The spindle carries a robot's head on its pan bearing and is turned by a servo below, which must feel torque only. Heights are from the bearing's underside, up positive.

- Bearing 6804: 20 mm bore, height 0 to 7, inner ring 23.8 mm outside.
- Above it, a fixed 29 mm hole.
- The head's yoke, 2 mm sheet, sits at 11.5. It has a 6.2 mm centre hole and four holes for M3 screws on a 14 mm circle.
- Below the bearing, the fixed bore is 28.5 mm down to -3.5, then 22 mm.
- The servo's horn ends at -10 and must not be touched. Two round pegs of 4.95 mm stand on it, on a 14 mm circle, in line with two of the yoke's holes. With their screw heads they reach up to -3.6.

It turns ±60° with 0.8 kg, up to 1.3 N m of tilting moment when the nod servo stalls, and up to 1.3 N m of torque. 100 a year, indoor use.

Everything but the drive is round, so I turn it from 6061-T6 bar and mill one slot.

The journal is 20.01 mm, a light press in the bearing's inner ring. Above the bearing a 23 mm flange rests on that ring alone, since it is smaller than the ring's 23.8 mm. A groove of 19 mm diameter just under the bearing takes a standard circlip, so the head can't lift the spindle out.

The yoke is centred by a 6 mm spigot, 2 mm high, and held by four M3 threads, 7 mm deep in 9 mm holes. These end 2.5 mm above the groove, which keeps the core solid there.

Below, an 18 mm nose ends at -9.5, 0.5 mm clear of the horn. A 5 mm slot across it reaches up to -3, above the pegs' screw heads. The pegs slide in it, so they pass torque but no weight: 1.3 N m over 14 mm is 93 N on each. Bevels of 0.6 mm at the slot's mouth lead them in. Across the slot the pegs have only 0.05 mm of play, so a servo that stood off centre would be pushed sideways as well. Its screws are therefore tightened last, after the spindle has been swung through its range and the pegs have centred the servo.

CAD program (build123d, mm):

```python
"""Neck spindle. z = 0 is the underside of its bearing."""

from build123d import *

SKIN = 1.5
PLATE = 2
CHAMFER = 0.4
DECK_Z = 235
PAN_CLIP = (19, 1.2, 2.6, 4)
CLIP_PLAY = 0.1  # a circlip's groove is so much wider than the clip
MAST_HEIGHT = 416
HORN_BOLTS = 14
NECK_Z = 687
PAN_BEARING = (20, 32, 7)
POST_TAPPED = 7
POST_DRILLED = 9
SPINDLE_FLANGE_D = 23
SPINDLE_SPIGOT_D = 6
SPINDLE_TAIL = 3
SPINDLE_NOSE = (18, 6.5)
DOG_SLOT = 5
DOG_LEAD_IN = 0.6
PAN_JOURNAL = PAN_BEARING[0] + 0.01
YOKE_Z = -33
LOW, HIGH = (Align.CENTER, Align.CENTER, Align.MIN), (Align.CENTER, Align.CENTER, Align.MAX)


def level(z):
    return Plane.XY.offset(z)


def flipped(p):
    return (-tuple(p)[0], *tuple(p)[1:])


def other_side(points):
    return [flipped(p) for p in points]


def symmetric(points):
    return [*points, *other_side(points)[::-1]]


def circle_of(diameter, angles):
    return [Rot(0, 0, a) * Pos(diameter / 2, 0) for a in angles]


def within(frames, places):
    return [f * p for f in (frames if isinstance(frames, list) else [frames]) for p in places]


CAP_UNDER = DECK_Z + MAST_HEIGHT - SKIN - NECK_Z
SPINDLE_HEIGHT = YOKE_Z - CAP_UNDER + PAN_BEARING[2]
HORN_HOLES = circle_of(HORN_BOLTS, (0, 180, 90, 270))


def rounded_polygon(points):
    """A sketch outline; a third number rounds that corner."""
    twice_area = sum(p[0] * q[1] - q[0] * p[1] for p, q in zip(points, [*points[1:], points[0]]))
    with BuildSketch() as sketch:
        Polygon(*[tuple(p[:2]) for p in (points if twice_area > 0 else points[::-1])], align=None)
        for x, y, *radius in points:
            if radius and radius[0]:
                fillet(sketch.vertices().sort_by_distance((x, y, 0))[0], radius[0])
    return sketch.sketch


def holes(places, diameter, reach=6):
    with Locations(*places):
        Hole(diameter / 2, reach)


def circlip_groove(clip, top):
    """The groove for a circlip whose loaded face lies at top."""
    groove, thick, *_ = clip
    with BuildSketch(level(top)) as ring:
        Circle(groove / 2 + 2)
        Circle(groove / 2, mode=Mode.SUBTRACT)
    extrude(ring.sketch, amount=-thick - CLIP_PLAY, mode=Mode.SUBTRACT)


width, (nose_d, nose) = PAN_BEARING[2], SPINDLE_NOSE
half, end = DOG_SLOT / 2, -SPINDLE_TAIL - nose
with BuildPart() as part:
    with Locations((0, 0, -SPINDLE_TAIL)):
        Cylinder(PAN_JOURNAL / 2, SPINDLE_TAIL + width, align=LOW)
        chamfer(part.edges().group_by(Axis.Z)[0], CHAMFER)
        Cylinder(nose_d / 2, nose, align=HIGH)
    with Locations((0, 0, width)):
        Cylinder(SPINDLE_FLANGE_D / 2, SPINDLE_HEIGHT - width, align=LOW)
    with Locations((0, 0, SPINDLE_HEIGHT)):
        Cylinder(SPINDLE_SPIGOT_D / 2, PLATE, align=LOW)
    chamfer(part.edges().group_by(Axis.Z)[0] + part.edges().group_by(Axis.Z)[-1], CHAMFER)
    circlip_groove(PAN_CLIP, 0)
    holes(within(Pos(0, 0, SPINDLE_HEIGHT), HORN_HOLES), 3, POST_TAPPED)
    holes(within(Pos(0, 0, SPINDLE_HEIGHT), HORN_HOLES), 2.5, POST_DRILLED)
    with BuildSketch(Plane.YZ):
        add(rounded_polygon(symmetric([(half + DOG_LEAD_IN, end), (half, end + DOG_LEAD_IN), (half, -SPINDLE_TAIL)])))
    extrude(amount=nose_d, both=True, mode=Mode.SUBTRACT)

result = part.part
```
